Rear wall of a two-station prize cabinet, 300 a year, indoors. Origin: middle of the lower edge, x to the right seen from the front. Side walls stand at x = ±298.8 mm, the ceiling's underside at 713.8.

Per station, from its centre at x = ±149.7:
- a lift-off cover spans ±146, heights 50 to 670. Its hooks (throat 1.8) hang at ±116.5 on a sill at 60; its cam reaches 679 behind the wall
- two 8 mm rails withdraw rearward at ±137.5, height 654
- door-hinge screws at 130, heights 397, 417, 615, 635, are driven from behind
- M3 studs at (125, 550), (139, 550), (136, 498)
- a ceiling screw at 0, 16 in from the outer face.

Once: C14 inlet, body 47 x 28, at (235, 30), screws 60 apart; M4 earth studs at x = -249.7, -193.9, 49.7 and 180, height 30.

It braces the cabinet and carries half the 7 kg roof.

Almost everything in the cabinet is reached through this wall, so I cut two service openings, 236 x 600 mm, and keep a frame round them: 31 mm at the sides, 63 in the middle, 60 below and 54 above. It is 1.2 mm DC01, laser-cut, welded in and powder coated. Powder insulates, so the earth studs' threads and the wall under their ring terminals must be masked before coating. That thickness suits the hooks' 1.8 mm throats.

The rails leave through 10 mm holes, and 10 mm holes also let a straight driver reach the hinge screws. These holes and the M3 studs all lie under the covers' laps, so none of them can be reached from outside with the covers locked. The inlet's two screws stay within reach, below the cover.

Two tabs, 60 mm wide, fold inward at the top to take the ceiling's screws. Slits beside each tab let it bend without tearing the edge. The inlet's opening is 47.2 x 28.2 mm, with 2.7 mm pilot holes for its screws.

The part in CadQuery (millimetres):

```python
"""Cabinet back."""

import math
import cadquery as cq

T = 1.2  # cabinet sheet; every bend's inside radius is one thickness
B = 2 * T  # outside radius of its bends
WIDTH, DEPTH = 600, 300
INNER = WIDTH / 2 - T
PILOT = 2.7
DRIVER_HOLE = 10  # for a straight driver
CAB_H = 715
WALL_H = CAB_H - T
STATION_X = (INNER + T / 2) / 2
STATIONS = (-STATION_X, STATION_X)
HINGE_AT = (131, -2)
HINGE_Z = (407, 625)
HINGE_SCREWS = (-10, 10)
SERVICE_X, SERVICE_Z = 118, (60, 660)
ROOF_TAB, ROOF_SCREW_Y = (60, 21.5), (16, DEPTH - 16)
INLET_AT = (235, 30)
INLET_HOLES = (-30, 30)
EARTH_AT = (180, 30)
FLOOR_HOLE = (-40, 240)
PLUG_AT = (132, 530)
PLUG_HOLES = [(-7, 20), (7, 20)]
CLAMP_AT = (136, 498)
PANEL_BOND, PEDESTAL_BOND = (-100, 150), (STATIONS[0] + FLOOR_HOLE[0] - 4.2, 535)  # earth studs
BONDS = [EARTH_AT, *((x, EARTH_AT[1]) for x in (PEDESTAL_BOND[0], *(s + PANEL_BOND[0] for s in STATIONS)))]
GEAR_GAP = 1.2
GEAR_W = 6
DRIVE_W = 8.6
RAIL_Z = 654
BRIDGE_X = 126
RAIL_X = BRIDGE_X + GEAR_GAP + GEAR_W + DRIVE_W / 2
RAIL_HOLE = 10


def around(at, offsets):
    return [(at[0] + a, at[1] + b) for a, b in offsets]


def roof_tab(s):
    """A bend at the top of the sheet and the straight leg after it."""
    c = math.sqrt(0.5)
    end = B - ROOF_TAB[1]
    return (
        cq.Workplane("YZ", origin=(s, -B, WALL_H - B))
        .moveTo(B, 0)
        .threePointArc((B * c, B * c), (0, B))
        .lineTo(end, B)
        .lineTo(end, B - T)
        .lineTo(0, B - T)
        .threePointArc((T * c, T * c), (T, 0))
        .close()
        .extrude(ROOF_TAB[0] / 2, both=True)
    )


CORNER_STUDS = [*around(PLUG_AT, PLUG_HOLES), CLAMP_AT]
HINGE_HOLES = [(HINGE_AT[0] - 1, z + dz) for z in HINGE_Z for dz in HINGE_SCREWS]

part = (
    cq.Workplane("XZ")
    .moveTo(0, WALL_H / 2)
    .rect(2 * INNER, WALL_H)
    .extrude(T)
    .pushPoints([INLET_AT])
    .rect(47.2, 28.2)  # IEC 60320 C14 inlet with switch and fuse
    .cutThruAll()
    .pushPoints(BONDS)
    .circle(4 / 2)
    .cutThruAll()
    .pushPoints([(INLET_AT[0] + x, INLET_AT[1]) for x in INLET_HOLES])
    .circle(PILOT / 2)
    .cutThruAll()
    .pushPoints([(s, sum(SERVICE_Z) / 2) for s in STATIONS])
    .rect(2 * SERVICE_X, SERVICE_Z[1] - SERVICE_Z[0])
    .cutThruAll()
    .pushPoints([p for s in STATIONS for p in around((s, 0), HINGE_HOLES)])
    .circle(DRIVER_HOLE / 2)
    .cutThruAll()
    .pushPoints([p for s in STATIONS for p in around((s, 0), CORNER_STUDS)])
    .circle(3 / 2)
    .cutThruAll()
    .pushPoints([(s + way * RAIL_X, RAIL_Z) for s in STATIONS for way in (-1, 1)])
    .circle(RAIL_HOLE / 2)
    .cutThruAll()
    .pushPoints([(s, WALL_H) for s in STATIONS])
    .rect(ROOF_TAB[0] + 3, 2 * B)
    .cutThruAll()
    .pushPoints([(s + way * (ROOF_TAB[0] + 1.5) / 2, WALL_H) for s in STATIONS for way in (-1, 1)])
    .rect(1.5, 2 * B + 3)
    .cutThruAll()
)

for s in STATIONS:
    part = part.union(roof_tab(s))

roof_screws = (
    cq.Workplane("XY", origin=(0, 0, WALL_H))
    .pushPoints([(s, ROOF_SCREW_Y[1] - DEPTH) for s in STATIONS])
    .circle(4 / 2)
    .extrude(5, both=True)
)

result = part.cut(roof_screws)
```
